The status lamps of a safety sensor sit on a board deep inside. This part brings one lamp's light to the front, where an operator reads it from across a machine.

- Front wall: a 3.1 mm hole, 4.5 mm long, behind a counterbore 4.2 mm across and 0.4 mm deep. The counterbore's floor is the datum.
- Board face: 37.4 mm behind the datum, with a surface-mount LED on the hole's axis. Keep 1.5 mm clear in front of the board.
- Neighbouring lamps are 7.5 mm away on either side.
- The hole must end up watertight to IP65.
- −10 to 55 °C; no load beyond wiping.
- 20,000 a year.

Light has to travel about 36 mm without a lens or a second board, so a solid rod of polycarbonate guides it by internal reflection. It is injection moulded, parting at the head.

The head is 4 mm across and sits in the counterbore. It is 2 mm thick, so it stands 1.6 mm proud of the wall, and its rounded edge lets the lamp be seen from the side. Behind it, a straight 3 mm shank fills the 4.5 mm hole with 0.05 mm all round for adhesive, which both holds the pipe and seals the hole.

From there the rod narrows to 2.2 mm over 31 mm. That taper is the draft for the tool, and a rod that widens away from the LED also turns the light more nearly along its axis. The tip ends 35.5 mm behind the datum, 1.9 mm short of the board.

The part in build123d (millimetres):

```python
"""Light pipe."""

from build123d import *

LAMP_D = 4
PIPE_D = 3
PIPE_SEAT = 4.5
PIPE_L = 35.5
UP = (Align.CENTER, Align.CENTER, Align.MIN)
DOWN = (Align.CENTER, Align.CENTER, Align.MAX)


def make_blanking_plug():
    with BuildPart() as blank:
        Cylinder(LAMP_D / 2, 2, align=UP)
        fillet(blank.edges().sort_by(Axis.Z)[-1], 1.5)
        Cylinder(PIPE_D / 2, PIPE_SEAT, align=DOWN)
    return blank.part


with BuildPart() as pipe:
    add(make_blanking_plug())
    with Locations((0, 0, -PIPE_SEAT)):
        Cone(PIPE_D / 2 - 0.4, PIPE_D / 2, PIPE_L - PIPE_SEAT, align=DOWN)

result = pipe.part
```
